An oil pump with its tank rides on a robot carriage. Design the stand that holds it over the flat deck.

Take the deck's surface and the stand's back face as datum; the pump is in front.

1. The pump, full, weighs about 3 kg. It is held by two M6 screws from the front, 136 mm apart and 105 mm above the deck.
2. Its tank hangs from 16 mm above the deck, is 110 mm wide and starts 14 mm in front of the back face.
3. The deck has two M6 threads 140 mm apart, 40 mm in front of the back face.
4. A separate 6 mm side plate will be welded to each side.
5. When the carriage hits its end buffers, the pump is thrown forward or back with about 100 N, 130 mm above the deck.
6. The deck ends 10 mm behind the back face. One per carriage, 120 a year.

The pump needs an upright to hang on and a foot that fits under its tank. One fold in 6 mm S235 sheet gives both, 180 mm wide.

The foot is 60 mm deep and 6 mm thick, so it passes under the tank with 10 mm to spare. Its two 6.6 mm holes are 140 mm apart, and the screw heads stand outside the 110 mm tank. The upright is 150 mm high. Its M6 threads are cut straight into the sheet, one diameter deep, so nobody has to hold a nut behind it.

At the buffers, 100 N at 130 mm gives 13 N m. The section's modulus is 180 × 6² / 6 = 1,080 mm³, so the stress is 12 MPa before the side plates help. The inner bend radius is 6 mm, equal to the thickness.

CAD program (FreeCAD, mm):

```python
"""Pump bracket."""

import FreeCAD as App
import Part
from FreeCAD import Vector

CLEAR = {3: 3.4, 4: 4.5, 5: 5.5, 6: 6.6, 8: 9, 10: 11, 12: 13.5, 16: 18}


def grid(w, h, at=(0, 0)):
    return sorted({(at[0] + i * w / 2, at[1] + j * h / 2) for i in (-1, 1) for j in (-1, 1)})


STAND_W = 180
STAND_H = 150
STAND_D = 60
STAND_T = 6
STAND_TAPS, PUMP_TAPS = grid(140, 0, (0, -40)), grid(136, 0, (0, 105))


def round_edge(shape, middle, radius):
    """Rounds the edge whose middle is at the given point."""
    edges = [e for e in shape.Edges if e.CenterOfMass.distanceToPoint(middle) < 1e-3]
    return shape.makeFillet(radius, edges)


STAND_PATH = [(-STAND_D, 0), (0, 0), (0, STAND_H)]
t = STAND_T
r = STAND_T
length = STAND_W

inner = [(-STAND_D, t), (-t, t), (-t, STAND_H)]
points = [Vector(x, -length / 2, z) for x, z in STAND_PATH + inner[::-1]]
profile = Part.Face(Part.makePolygon(points + points[:1]))
bracket = profile.extrude(Vector(0, length, 0))
bracket = round_edge(bracket, Vector(0, 0, 0), r + t)
bracket = round_edge(bracket, Vector(-t, 0, t), r)

holes = [Part.makeCylinder(CLEAR[6] / 2, t, Vector(x, y, 0)) for y, x in STAND_TAPS]
holes += [Part.makeCylinder(6 / 2, t, Vector(-t, y, z), Vector(1, 0, 0)) for y, z in PUMP_TAPS]

result = bracket.cut(holes)
Part.show(result)
```
